A spraying drone's floor plate hangs 43 mm below its lower deck, and this post joins the two. Taking the floor's top face as zero, the deck lies from 43 to 45 mm and has a 4.1 mm hole. Directly above it is an aluminium block with an M4 thread 11 mm deep. From below, an M4 screw comes through the 3 mm floor and reaches 7 mm above zero. At 1.25 times full thrust the block pushes sideways on the deck with 700 N at each fixing, and the post has to pass that on in the deck's hole. The post is tightened from the side with a spanner. The shop needs 480 a year.

The post has to be a spacer, a screw and a shear pin in one. I saw it from 8 mm hexagon bar, which gives the spanner its flats for nothing, and turn both ends.

The body is 43 mm long. Above it stands a 10 mm M4 stud: 2 mm lie in the deck and 8 mm in the block, short of the thread's end. The first 1.1 mm of the stud stays plain at 4 mm diameter, without a relief groove, so that smooth metal and not only thread bears in the deck. At the deck's top face the shear crosses the thread's core: 700 N over 7.7 mm² is 91 MPa, which 7075 carries easily.

The lower end is tapped M4, 10 mm deep, for the 7 mm of screw. The hexagon leaves 2 mm of wall round the thread.

The part in build123d (millimetres):

```python
"""Standoff."""

from build123d import *

CORE = {3: 2.5, 4: 3.3, 5: 4.2}
BASE_Z, BASE_T, DECK_T = 321, 3, 2
ARM_Z, ROOT_H = 383, 28
FLOOR_Z = BASE_Z + BASE_T
ROOT_BOTTOM = ARM_Z - ROOT_H / 2
LOWER_DECK_Z = ROOT_BOTTOM - DECK_T
STANDOFF_AF = 8
STANDOFF_L = LOWER_DECK_Z - FLOOR_Z
STUD_L = 10
UP = (Align.CENTER, Align.CENTER, Align.MIN)
CUT = Mode.SUBTRACT
Z = Vector(0, 0, 1)


def rod(at, along, d, length, mode=Mode.ADD):
    with Locations(Plane(at, z_dir=along)):
        Cylinder(d / 2, length, align=UP, mode=mode)


def tapped(at, along, m, depth):
    rod(at, along, m, depth, CUT)
    rod(at, along, CORE[m], depth + 2, CUT)


def outline(points, plane=Plane.XY, radius=0):
    with BuildSketch(plane) as sketch:
        with BuildLine():
            Polyline(*points, close=True)
        make_face()
        if radius:
            fillet(sketch.vertices(), radius)
    return sketch.sketch


def turned(profile, axis=Axis.Z, mode=Mode.ADD):
    """Revolves a profile of (diameter, place along the axis)."""
    points = [(d / 2, at) if axis == Axis.Z else (at, d / 2) for d, at in profile]
    revolve(outline(points, Plane.XZ), axis, mode=mode)


with BuildPart() as post:
    with BuildSketch():
        RegularPolygon(STANDOFF_AF / 2, 6, major_radius=False)
    extrude(amount=STANDOFF_L)
    top = STANDOFF_L + STUD_L
    turned([(0, STANDOFF_L), (4, STANDOFF_L), (4, top - 0.5), (3, top), (0, top)])
    tapped((0, 0, 0), Z, 4, 10)

result = post.part
```
